The engine of a brush mower turns the blade and, by a V-belt, a 2.2 kW generator. Your part is the driving pulley on the crankshaft.

The shaft is 25 mm, pointing down, with an 8 × 7 parallel key seated 4 mm deep. Take its shoulder, 32 mm across, as the datum. The blade's hub, 42 mm across, comes up to 20 mm below the shoulder, and the blade's centre bolt clamps hub and pulley against it. The belt is an XPA 657, running 10 mm below the shoulder. The generator's pulley has a datum diameter of 71 mm, and the centres are about 184 mm apart, with some adjustment. At the engine's governed 2,800 rpm the generator should turn at about 4,400 rpm.

Grass dust and damp reach it, and the generator also brakes the blade through this belt. Quantity: 500 a year.

Speed sets the diameter: 71 × 4,400 / 2,800 = 112 mm at the belt's datum line, which makes the rim 117.5 mm. With these two pulleys a 657 mm belt gives centres of 184 mm, as asked.

The width is 20 mm, the space between shoulder and blade hub, with the groove in the middle. The groove is 12.7 mm wide at the rim, 14 mm deep and has a 34 degree angle, the standard SPA form for this diameter. That leaves 3.6 mm of rim on each side.

At 16.4 m/s the belt pulls with 2,200 / 16.4 = 134 N before losses, little for a keyed 25 mm bore. The blade bolt's clamping force goes through the pulley, so it is solid, with flat faces. It is turned from free-cutting steel, which spares a casting pattern at 500 a year. The keyway is broached, and the outside is zinc-plated against damp, with the bore left bare to keep its fit.

The part in build123d (millimetres):

```python
"""Engine pulley. z points up from its lower face, on the blade's hub; the shaft's shoulder is at z = 20."""

from math import radians, tan
from build123d import *

SHAFT, KEY = 25, (8, 7, 4)  # DIN 6885 key 8 x 7, 4 deep in the shaft
ENGINE_PULLEY = 117.5
PULLEY_WIDTH = 20
BELT_WIDTH = 12.7
GROOVE_DEPTH = 14
GROOVE_ANGLE = 34
CHAMFER = 0.8


def turned(points):
    """The half section of a round piece about z, from (diameter, z) corners."""
    with BuildSketch(Plane.XZ) as section:
        with BuildLine():
            Polyline([(d / 2, z) for d, z in points], close=True)
        make_face()
    return section.sketch


def ring_outline(outside, bore, length, edge=CHAMFER):
    """A turned ring with its outer edges broken."""
    return [(bore, 0), (outside - 2 * edge, 0), (outside, edge), (outside, length - edge), (outside - 2 * edge, length), (bore, length)]


def keyway(shaft, key):
    """The DIN 6885 keyway of a hub, along +x."""
    with BuildSketch() as slot:
        Rectangle(keyway_reach(shaft, key), key[0], align=(Align.MIN, Align.CENTER))
    return slot.sketch


def keyway_reach(shaft, key):
    return shaft / 2 + key[1] - key[2] + 0.3


def hub_bore(bore, low, high):
    return [(0, low), (bore + 2 * CHAMFER, low), (bore, low + CHAMFER), (bore, high - CHAMFER), (bore + 2 * CHAMFER, high), (0, high)]


def flank(depth):
    """Half the width of the belt's groove, so far under the pulley's rim."""
    return BELT_WIDTH / 2 - depth * tan(radians(GROOVE_ANGLE / 2))


diameter = ENGINE_PULLEY
bore = SHAFT
key = KEY

middle, root = PULLEY_WIDTH / 2, diameter - 2 * GROOVE_DEPTH
with BuildPart() as wheel:
    revolve(turned(ring_outline(diameter, 0, PULLEY_WIDTH, 0.5)))
    revolve(turned([(diameter, middle - flank(0)), (root, middle - flank(GROOVE_DEPTH)), (root, middle + flank(GROOVE_DEPTH)), (diameter, middle + flank(0))]), mode=Mode.SUBTRACT)
    revolve(turned(hub_bore(bore, 0, PULLEY_WIDTH)), mode=Mode.SUBTRACT)
    extrude(keyway(bore, key), amount=PULLEY_WIDTH, mode=Mode.SUBTRACT)

result = wheel.part
```
